Two of these carry the base of a museum figure, front and back, inside a wooden plinth that is 1 048 mm wide within and needs a few millimetres of play at each end. Measured from the rail's middle, levelling feet with M10 studs screw into 30 mm square pads welded underneath at ±490 mm, and their studs rise past the pads. Square 40 mm cross members are welded to the rail's inner side at ±75 mm and flush with its ends. The whole exhibit weighs about 80 kg; assume that all of it can rest on the middle of one rail. The hall is dry, and four are needed a year.

The rail is a beam on two feet 980 mm apart, and it has to weld easily to 40 mm members. I take 40 × 40 × 3 mm square tube in S235, sawn square, so that all the faces meet flush.

With 785 N in the middle the moment is 785 × 0.98/4 = 192 N m. The section modulus is about 4 700 mm³ with the tube's rounded corners, so the stress is 41 MPa and the sag about 0.8 mm. Both are small enough for a figure that has to stand plumb.

The length is 1 042 mm, which leaves 3 mm at each end for packing the case. A 12 mm hole through the lower wall at ±490 mm lets each M10 stud rise into the tube, so the foot can be screwed in fully. The 3 mm wall would give the stud only two threads; the welded pads carry those. The two holes are drilled in a jig, and the rail is painted after welding.

CAD program (FreeCAD, mm):

```python
"""Long rail."""

import FreeCAD as App
import Part
from FreeCAD import Vector

PLINTH_W = 1084
PLY = 18
PACKER_T = 3
RAIL = 40
RAIL_WALL = 3
RAIL_R = 6
RAIL_L = PLINTH_W - 2 * (PLY + PACKER_T)
LEVELLER_X = 490
STUD_HOLE = 12
SIDES = (1, -1)  # left, right


def rounded_bar(size, radius, length):
    bar = Part.makeBox(length, size, size, Vector(-length / 2, -size / 2, -size / 2))
    long_edges = [e for e in bar.Edges if e.BoundBox.XLength > length / 2]
    return bar.makeFillet(radius, long_edges)


def square_tube(length):
    outer = rounded_bar(RAIL, RAIL_R, length)
    inner = rounded_bar(RAIL - 2 * RAIL_WALL, RAIL_R - RAIL_WALL, length)
    return outer.cut(inner)


def make_long_rail():
    rail = square_tube(RAIL_L)
    holes = [
        Part.makeCylinder(STUD_HOLE / 2, RAIL_WALL, Vector(s * LEVELLER_X, 0, -RAIL / 2))
        for s in SIDES
    ]
    return rail.cut(holes)


result = make_long_rail()
Part.show(result)
```
